A worm gearmotor turns the hip of a walking exoskeleton through one spur stage of 3:1, and this is the small gear on the motor's shaft. The shaft has a 10 × 12 serration to DIN 5481 with 30 teeth. The mating gear has 48 teeth of module 1.25, 20° pressure angle and a profile shift of -0.5, on a 40 mm centre distance. Measured from the face of the bush that carries the shaft's end, that gear lies between 1 and 15 mm, and the motor's gear case begins at 16 mm. The motor gives 30 N m at its current limit, in both directions, and the stage runs in grease under a guard. Twenty are needed a year.

A 3:1 stage against 48 teeth means 16 teeth, on a pitch diameter of 20 mm. At 30 N m they carry 3 kN. Over 14 mm of contact, with a form factor of about 0.3, that is roughly 580 MPa at the root, too much for plain mild steel. So the pinion is 16MnCr5, case-hardened after cutting.

Sixteen teeth would be slightly undercut, and the serration leaves little metal below them. A profile shift of +0.5 answers both and matches the mating gear: the root grows to 18.1 mm, which leaves 3 mm of wall over the serrated bore.

The bore is broached first and the teeth are hobbed on it, so they run true to the bore. It has 0.1 mm of radial play, about 0.04 mm square to the serration's flanks, for retaining compound. At 15.2 mm long, the pinion covers the whole mating gear and is trapped with 0.4 mm at each end, so it can't walk off if the compound fails. A countersink at the motor end eases it on.

CAD program (CadQuery, mm):

```python
"""Hip pinion. X runs along the motor's shaft toward the motor; the face of the bush is at X = 33."""

from math import acos, cos, degrees, pi, radians, sin, tan
import cadquery as cq

LEAD_IN = 0.5
MODULE = 1.25
PRESSURE_ANGLE = 20
BACKLASH = 0.06
HIP_STAGE = (16, 48, 0.5)
PINION_X = (33.4, 48.6)
SHAFT_D = 12
SERRATIONS, SHAFT_TIP_D, SERRATION_LAND, SERRATION_PLAY = 30, 10, 0.13, 0.1  # serration 10 x 12 to DIN 5481; retaining compound fills its play


def at_x(x):
    return cq.Workplane("YZ", origin=(x, 0, 0))


def ahead(point, heading, along):
    h = radians(heading)
    return (point[0] + along * cos(h), point[1] + along * sin(h))


def teeth(plane, count, shift):
    """Involute spur teeth; one stands on the sketch's x axis."""
    pitch, angle = MODULE * count / 2, radians(PRESSURE_ANGLE)
    base, root, tip = pitch * cos(angle), pitch - (1.25 - shift) * MODULE, pitch + (1 + shift) * MODULE
    involute = lambda a: tan(a) - a
    at_base = (MODULE * (pi / 2 + 2 * shift * tan(angle)) - BACKLASH) / (2 * pitch) + involute(angle)
    flank = [(r, degrees(at_base - involute(acos(base / r)))) for r in (base + (tip - base) * (k / 5) ** 2 for k in range(6))]
    foot = flank[0][1] + degrees(0.3 * MODULE / root)
    fillet_r, fillet_turn = 0.7 * root + 0.3 * base, 0.6 * flank[0][1] + 0.4 * foot
    s = plane.moveTo(*ahead((0, 0), -foot, root))
    for k in range(count):
        at = lambda r, turn: ahead((0, 0), 360 * k / count + turn, r)
        s = (
            s.threePointArc(at(fillet_r, -fillet_turn), at(base, -flank[0][1]))
            .spline([at(r, -turn) for r, turn in flank[1:]], includeCurrent=True)
            .threePointArc(at(tip, 0), at(tip, flank[-1][1]))
            .spline([at(r, turn) for r, turn in flank[-2::-1]], includeCurrent=True)
            .threePointArc(at(fillet_r, fillet_turn), at(root, foot))
            .threePointArc(at(root, 180 / count), at(root, 360 / count - foot))
        )
    return s.close()


def serration(play=0):
    """The corners of the motor shaft's teeth, or with play those of the pinion's bore."""
    pitch, land = 360 / SERRATIONS, degrees(SERRATION_LAND / SHAFT_D)
    return [ahead((0, 0), k * pitch + turn, d / 2 + play) for k in range(SERRATIONS) for turn, d in ((-land, SHAFT_D), (land, SHAFT_D), (pitch / 2, SHAFT_TIP_D))]


stage = HIP_STAGE

(count, _, shift), (x0, x1) = stage, PINION_X
bore = at_x(x0).polyline(serration(SERRATION_PLAY)).close().extrude(x1 - x0)
result = (
    teeth(at_x(x0), count, shift)
    .extrude(x1 - x0)
    .cut(bore)
    .faces(">X")
    .workplane(origin=(x1, 0, 0))
    .cskHole(SHAFT_TIP_D, SHAFT_D + 2 * LEAD_IN, 90)
)
```
